Each joint of a motorised camera mount needs a fixed shell round its motor and bearings; one mount has four, one of them without a motor, which makes 48 a year. Measure along the axis from the joint's rear face. A base plate 106 mm across ends at 6, with an 85 mm spigot to 9 and six M3 screws on a 96 mm circle. The motor's stator, 85 mm outside, lies from 30 to 53 and is glued in; its coils, 80.6 across, reach 58.5. Two ball bearings, 40 by 62 by 12, with a spacer between them, fill 65 to 98 and are kept in from behind by a snap ring 1.5 thick. The joint without a motor has only the rear bearing, from 65 to 77, which must be free to slide along its seat, and no snap ring. In front a 70 mm flange turns at 102, on a 45 mm neck. The joint carries up to 200 N along its axis and 45 N·m across it. The motor's air gap is 0.6 mm, so stator and bearings must run true to each other.

The 0.6 mm air gap decides how this is made. The nose is turned first and gripped; then stator seat, bearing seat and base face are cut in one chucking and share one axis. For that every bore must open to the rear, and the 62 mm bearings pass through the 85 mm motor bore.

The stator's seat is 85.06 mm, for glue, and ends at a 1.2 mm shoulder at 53. Past it an 82.6 mm bore clears the coils. The bearings' seat is bored to 62 H7, in which their outer rings slide, and runs to 98, where a 2 mm lip stops them, and a 1.65 mm groove behind them takes the snap ring. The front ends at 100, so only a 2 mm gap is left under the turning flange.

Outside it is 106 mm like the base, which leaves metal round six M3 threads 12 deep. A cone then leads to a 76 mm nose with 7 mm of wall round the bearings. The material is 6061, anodised black.

The part in build123d (millimetres):

```python
"""Joint housing."""

import math
from build123d import *

DOWN = (Align.CENTER, Align.CENTER, Align.MAX)
PITCH = {2: 0.4, 2.5: 0.45, 3: 0.5, 4: 0.7, 5: 0.8, 6: 1, 8: 1.25, 10: 1.5, 12: 1.75}
JOINT_D = 106
BASE_T = 6
BASE_PCD = 96
STATOR_OD = 85
STATOR_TOP = 53
JOINT_BEARING, JOINT_BEARING_AT, HOUSING_WALL, HOUSING_END, NOSE_D = (40, 62, 12), (65, 86), 60, 100, 76
SNAP_RING_OD = 63.5
SNAP_GROOVE = 1.65
TURNED_PLAY = 0.06  # of a turned spigot or glued seat
BASE_THREAD = 12


def circle_of(pcd, count, start=0):
    turns = [math.radians(start + 360 * k / count) for k in range(count)]
    return [(pcd / 2 * math.cos(t), pcd / 2 * math.sin(t)) for t in turns]


FLIP = Rot(180, 0, 0)
BASE_HOLES = circle_of(BASE_PCD, 6, 30)


def turned(*profile):
    """A solid of revolution about z through (radius, z) points."""
    with BuildPart() as part:
        with BuildSketch(Plane.XZ):
            with BuildLine():
                Polyline(*profile, close=True)
            make_face()
        revolve(axis=Axis.Z)
    return part.part


def tapped(d, depth):
    """The room of a blind tapped hole whose mouth is at z = 0."""
    with BuildPart() as hole:
        Cylinder(d / 2, depth, align=DOWN)
        Cylinder((d - PITCH[d]) / 2, depth + 3 * PITCH[d], align=DOWN)
    return hole.part


SEAT_R = JOINT_BEARING[1] / 2
BEARING_W = JOINT_BEARING[2]
SHOULDER_Z = JOINT_BEARING_AT[1] + BEARING_W
STATOR_SEAT_R = (STATOR_OD + TURNED_PLAY) / 2
HOUSING_OUTSIDE = [(NOSE_D / 2 - 1, HOUSING_END), (NOSE_D / 2, HOUSING_END - 1), (NOSE_D / 2, HOUSING_WALL + 18), (JOINT_D / 2, HOUSING_WALL + 6), (JOINT_D / 2, BASE_T + 0.5), (JOINT_D / 2 - 0.5, BASE_T)]
HOUSING_INSIDE = [(STATOR_SEAT_R + 0.5, BASE_T), (STATOR_SEAT_R, BASE_T + 0.5), (STATOR_SEAT_R, STATOR_TOP), (STATOR_OD / 2 - 1.2, STATOR_TOP), (STATOR_OD / 2 - 1.2, HOUSING_WALL),
                  (SEAT_R + 0.5, HOUSING_WALL), (SEAT_R, HOUSING_WALL + 0.5), (SEAT_R, SHOULDER_Z), (SEAT_R - 2, SHOULDER_Z), (SEAT_R - 2, HOUSING_END)]

with BuildPart() as housing:
    add(turned(*HOUSING_OUTSIDE, *HOUSING_INSIDE))
    with Locations((0, 0, JOINT_BEARING_AT[0])):
        Cylinder(SNAP_RING_OD / 2, SNAP_GROOVE, align=DOWN, mode=Mode.SUBTRACT)
    with Locations(*[Pos(x, y, BASE_T) * FLIP for x, y in BASE_HOLES]):
        add(tapped(3, BASE_THREAD), mode=Mode.SUBTRACT)

result = housing.part
```
